Lower outer skin of a drone's centre section. Datum: x from the centreline (left positive), y aft, z up from the chord plane; mm.

- Spans x ±320. Wing section: y 22 to 682, 76 thick at the centre; y 60 to 606, 62 thick at x ±322; the hump on the upper side comes on top of both thicknesses.
- Bonds to the top shell at z 0, and inside to ribs, a 2 mm stiffening layer, hatch frames and, on each side of the nose fairing, an epoxy bead that fills the leading edge to 5 mm back and joins both skins.
- Nose fairing: x ±48, back to y 86.
- Hatch openings (x; y): battery ±(164–302; 102–320); service ±(171–302; 335–406); beacon 222–288; 426–527; payload ±97; 102–320; avionics ±158; 422–552, joined to ±38; 338–450; inspection −262 to −218; 61–84.
- Turn buttons with M3 screws at x ±177, ±286 and ±79, y 97.5 and 324.5. Two 2.3 mm pips per button, 5.5 either side in x, click into this skin.
- Air load 0.5 kPa; sun, showers, 45 °C.
- 100 a year.

This skin has to give a smooth, weatherproof shape, while the layer and frames bonded inside give it strength. I therefore vacuum-form it from ASA, which stands sunlight, at only 0.5 mm. The shape is a shallow open shell, so it leaves a simple tool.

The edge stops 0.08 mm short of the chord plane. With the same on the top shell, that leaves a 0.16 mm glue line. The edge is only 0.5 mm wide, so along the leading edge it is the epoxy bead inside that carries the joint.

After forming, the nose notch and the eight hatch openings are routed, the openings with 1.5 mm corners. The narrowest bridge between two openings, those for battery and service, is 15 mm wide and also holds a row of buttons.

Each of the 12 buttons gets a 3.4 mm clearance hole, so its screw pulls on the frame behind and not on the thin skin. Two 2.5 mm holes beside it catch the pips with 0.2 mm of play. All these holes are drilled square to the local surface, because the buttons lie flat on it.

The model, in build123d:

```python
"""Centre belly shell."""

import math
from functools import cache
from build123d import *

SIDES = (1, -1)  # left, right
BOND, SEAM = 0.15, 0.08  # glue line, and how far each skin stops short of the chord plane to leave one
PLAN = [(0, 22, 682, 76, 18), (160, 31, 664, 73, 17), (322, 60, 606, 62, 14), (480, 103, 539, 45, 8), (600, 145, 501, 40, 4), (700, 181, 488, 37, 1.5), (800, 219, 499, 34, 0),
        (1000, 297, 551, 29, 0), (1200, 375, 603, 23, 0), (1300, 415, 629, 20, 0), (1400, 465, 655, 17, 0), (1500, 528, 681, 14, 0), (1600, 604, 706, 9, 0)]
CAMBER = 0.17  # of the thickness, well forward as a tailless wing needs it
SKIN = 0.5
KNOTS = [0, 0.04, 0.09, 0.15, 0.22, 0.3, 0.4, 0.5, 0.6, 0.7, 0.8, 0.9, 1]  # roots of the chord fractions that a section runs through
STATION_STEP = 40
JOINT_X = 320
TRIM_R = 1.5  # inside corners of routed openings
BATTERY_BAY = (164, 302, 102, 320)
SERVICE_BAY = (171, 302, 335, 406)
BEACON_BAY = (222, 288, 426, 527)
PAYLOAD_BAY = (-97, 97, 102, 320)
AVIONICS_BAY = (-158, 158, 422, 552)
AVIONICS_TONGUE = (-38, 38, 338, 450)
INSPECTION_BAY = (-262, -218, 61, 84)
BUTTON_OFF = 4.5
DETENT_OFF = 5.5
DETENT_D = 2.5
BATTERY_BUTTON_X = (177, 286)
PAYLOAD_BUTTON_X = 79
FRONT_WALL_Y = 86
SOCKET_R = 4
NECK_W = 96
M3 = 3.4


@cache
def station(x):
    """Leading edge, trailing edge, thickness and hump at x, on a fair curve through PLAN."""
    rows, x = [(-PLAN[1][0], *PLAN[1][1:]), *PLAN], abs(x)
    k = max(i for i in range(1, len(rows) - 1) if rows[i][0] <= x)

    def slope(i, n):
        a, b, c = rows[i - 1], rows[i], rows[min(i + 1, len(rows) - 1)]
        before = (b[n] - a[n]) / (b[0] - a[0])
        return before if c is b else (before * (c[0] - b[0]) + (c[n] - b[n]) / (c[0] - b[0]) * (b[0] - a[0])) / (c[0] - a[0])

    h = rows[k + 1][0] - rows[k][0]
    t = (x - rows[k][0]) / h
    return tuple((1 + 2 * t) * (1 - t) ** 2 * rows[k][n] + t * (1 - t) ** 2 * h * slope(k, n) + t * t * (3 - 2 * t) * rows[k + 1][n] + t * t * (t - 1) * h * slope(k + 1, n) for n in (1, 2, 3, 4))


def contour(x, u, side, inset=0):
    """y and z of the upper (side 1) or lower face at the chord fraction u squared, inset under it. NACA four-digit thickness."""
    lead, trail, thick, hump = station(x)

    def outer(u):
        s = u * u
        half = 5 * thick * (0.2969 * u - 0.126 * s - 0.3516 * s**2 + 0.2843 * s**3 - 0.1036 * s**4) + SKIN * s + (side > 0) * hump * 4.2 * u * (1 - s) ** 3
        return lead + (trail - SKIN - lead) * s, side * half + CAMBER * thick * 256 / 27 * s * (1 - s) ** 3

    (y, z), (ya, za), (yb, zb) = outer(u), outer(u - 1e-4), outer(u + 1e-4)
    step = math.hypot(yb - ya, zb - za)
    return y + side * inset * (zb - za) / step, z - side * inset * (yb - ya) / step


def knot_at(x, y, side, inset=0):
    low, high = 0, 1
    for _ in range(30):
        middle = (low + high) / 2
        low, high = (middle, high) if contour(x, middle, side, inset)[0] < y else (low, middle)
    return low


def height(x, y, side, inset=0):
    return contour(x, knot_at(x, y, side, inset), side, inset)[1]


def on_skin(x, y, side=-1, inset=0):
    """The plane that touches a skin at x, y; its z points out of the wing."""
    normal = Vector(height(x - 1, y, side) - height(x + 1, y, side), height(x, y - 1, side) - height(x, y + 1, side), 2).normalized() * side
    return Plane(Vector(x, y, height(x, y, side)) - normal * inset, Vector(normal.Z, 0, -normal.X) * side, normal)


def stations(x0, x1):
    count = max(round((x1 - x0) / STATION_STEP), 3)
    return [x0 + (x1 - x0) * k / count for k in range(count + 1)]


def face_line(x, side, inset=0, end=None):
    """One face of the section at x, from the leading edge to y = end or to the trailing edge."""
    last = knot_at(x, end, side, inset) if end else 1
    points = [Vector(x, *contour(x, u * last, side, inset)) for u in KNOTS]
    if inset == SKIN and not end:
        points[-1] = Vector(x, station(x)[1] - SKIN, 0)
    return Edge.make_spline(points, parameters=KNOTS)


def skin_section(x, side):
    outer, inner, tail = face_line(x, side), face_line(x, side, SKIN), Vector(x, station(x)[1], 0)
    return Face(Wire([outer, Edge.make_line(outer @ 1, tail), Edge.make_line(tail, inner @ 1), inner, Edge.make_line(inner @ 0, outer @ 0)]))


def on_side(bay, side):
    return bay if side > 0 else (-bay[1], -bay[0], *bay[2:])


def middle(bay):
    return (bay[0] + bay[1]) / 2, (bay[2] + bay[3]) / 2


def outline(*bays, by=0, radius=TRIM_R):
    """The plan of one or more joined rectangles, grown by a margin, with round corners."""
    with BuildSketch() as plan:
        for bay in bays:
            with Locations(middle(bay)):
                Rectangle(bay[1] - bay[0] + 2 * by, bay[3] - bay[2] + 2 * by)
        fillet(plan.vertices(), radius)
    return plan.sketch


def through(plan):
    """A prism through the whole wing."""
    with BuildPart() as prism:
        extrude(plan, amount=100, both=True)
    return prism.part


NECK_PATCH = (-NECK_W / 2, NECK_W / 2, -20, FRONT_WALL_Y - BOND)
BELLY_BAYS = [[on_side(bay, s)] for bay in (BATTERY_BAY, SERVICE_BAY) for s in SIDES] + [[BEACON_BAY], [PAYLOAD_BAY], [AVIONICS_BAY, AVIONICS_TONGUE], [INSPECTION_BAY]]


def button_spots(bay, xs):
    return [(x, y) for y in (bay[2] - BUTTON_OFF, bay[3] + BUTTON_OFF) for x in xs]


BATTERY_BUTTONS = button_spots(BATTERY_BAY, BATTERY_BUTTON_X)
PAYLOAD_BUTTONS = button_spots(PAYLOAD_BAY, (PAYLOAD_BUTTON_X, -PAYLOAD_BUTTON_X))
BELLY_BUTTONS = [(s * x, y) for s in SIDES for x, y in BATTERY_BUTTONS] + PAYLOAD_BUTTONS


def detents(buttons):
    return [(x + s * DETENT_OFF, y) for x, y in buttons for s in SIDES]


def button_holes(buttons):
    """For each button's screw, and beside it for its two pips"""
    return [Solid.make_cylinder(diameter / 2, 8, on_skin(*spot, inset=4)) for spots, diameter in ((buttons, M3), (detents(buttons), DETENT_D)) for spot in spots]


def neck_notch():
    return outline(NECK_PATCH, by=BOND, radius=SOCKET_R + BOND)


def skin_blank(x0, x1, side):
    with BuildPart() as blank:
        loft([skin_section(x, side) for x in stations(x0, x1)])
        split(bisect_by=Plane((0, 0, side * SEAM), z_dir=(0, 0, side)))
    return blank.part


with BuildPart() as shell:
    add(skin_blank(-JOINT_X, JOINT_X, -1))
    add([through(neck_notch()), *(through(outline(*bays)) for bays in BELLY_BAYS)], mode=Mode.SUBTRACT)
    add(button_holes(BELLY_BUTTONS), mode=Mode.SUBTRACT)

result = shell.part
```
